A spray hose on top of a cleaning machine gets its solvent from a second hose under the worktop, and this part takes the liquid through the 1.5 mm stainless sheet, in an 18 mm hole. From above comes a hose end with a G1/4 thread 11 mm long, and from below a pipe fitting with a G1/4 thread 12 mm long; each seals under its shoulder on a PTFE ring of 18 x 13.2 x 1.5 mm. The solvent flows at 2.2 l/min and at most 0.8 bar, spills on the worktop must not leak past, and the operator may tug the hose sideways with 100 N, 66 mm above its shoulder. One goes into each of 20 machines a year.

Two parallel threads have to meet in one leakproof body that also stands up to a tugged hose.

It is a flanged bush with G1/4 tapped right through. With their rings in place the two threads enter 9.5 and 10.5 mm, and the body is 32 mm long, so they never touch. Parallel threads don't seal by themselves, and both end faces are therefore turned flat for the PTFE rings.

The bush is 17.9 mm in diameter, and goes up through the 18 mm hole from below before the worktop is mounted. It stands 18 mm above the worktop's surface and reaches 14 mm below it. A weld round it on top closes the 0.05 mm gap and shuts out spills.

The tug acts 18 + 1.5 + 66 = 85.5 mm above the sheet. At the sheet that is 8,550 N mm on the bush's 399 mm³, or 21 N/mm²; the thin sheet is the weak spot. Round a plain 22 mm collar it would bend at 3 x 8,550 / (π x 11 x 1.5²) = 330 N/mm², and 304 yields at about 210: a hard tug would leave the socket leaning and strain its weld. The bush therefore has a flange 60 mm across and 3 mm thick, which lies against the underside of the sheet. It is welded to the sheet round its edge, but for a 5 mm gap that lets the hot air out. The sheet then bends at 121 N/mm² at the flange's edge, and the flange at 101 N/mm² round the bush.

On top of the sheet there is no room for the flange, as a guide of the machine's lid lies 18 mm from the bush's axis. Nor is it a loose disc, which would have to be welded to the bush's 2.4 mm wall right over the lower thread. In one piece it takes 60 mm bar, 0.7 kg for each socket, which 20 a year can bear.

Turned 304 bar suits the solvent and welds to the stainless sheet.

The model, in build123d:

```python
"""Hose socket."""

from build123d import *

G14 = (13.16, 1.337)
SPIGOT_PLAY = 0.1
QUARTER_SPIGOT = 18
HOSE_SOCKET_H = 18
HOSE_SOCKET_DROP = 14
TOP_T = 1.5  # the worktop's sheet
HOSE_FLANGE_D, HOSE_FLANGE_T = 60, 3


def rod(d, z0, z1, places=((0, 0),), plane=Plane.XY, mode=Mode.ADD):
    """Round bosses from z0 to z1 over the plane."""
    with BuildSketch(plane.offset(z0), mode=Mode.PRIVATE) as section:
        with Locations(*places):
            Circle(d / 2)
    extrude(section.sketch, z1 - z0, mode=mode)


def bore(d, z0, z1, places=((0, 0),), plane=Plane.XY):
    rod(d, z0, z1, places, plane, Mode.SUBTRACT)


with BuildPart() as socket:
    rod(QUARTER_SPIGOT - SPIGOT_PLAY, -HOSE_SOCKET_DROP, HOSE_SOCKET_H)
    rod(HOSE_FLANGE_D, -TOP_T - HOSE_FLANGE_T, -TOP_T)  # welded under the worktop, it spreads the hose's tug over the sheet
    bore(G14[0], -HOSE_SOCKET_DROP, HOSE_SOCKET_H)  # G1/4 port at each end

result = socket.part
```
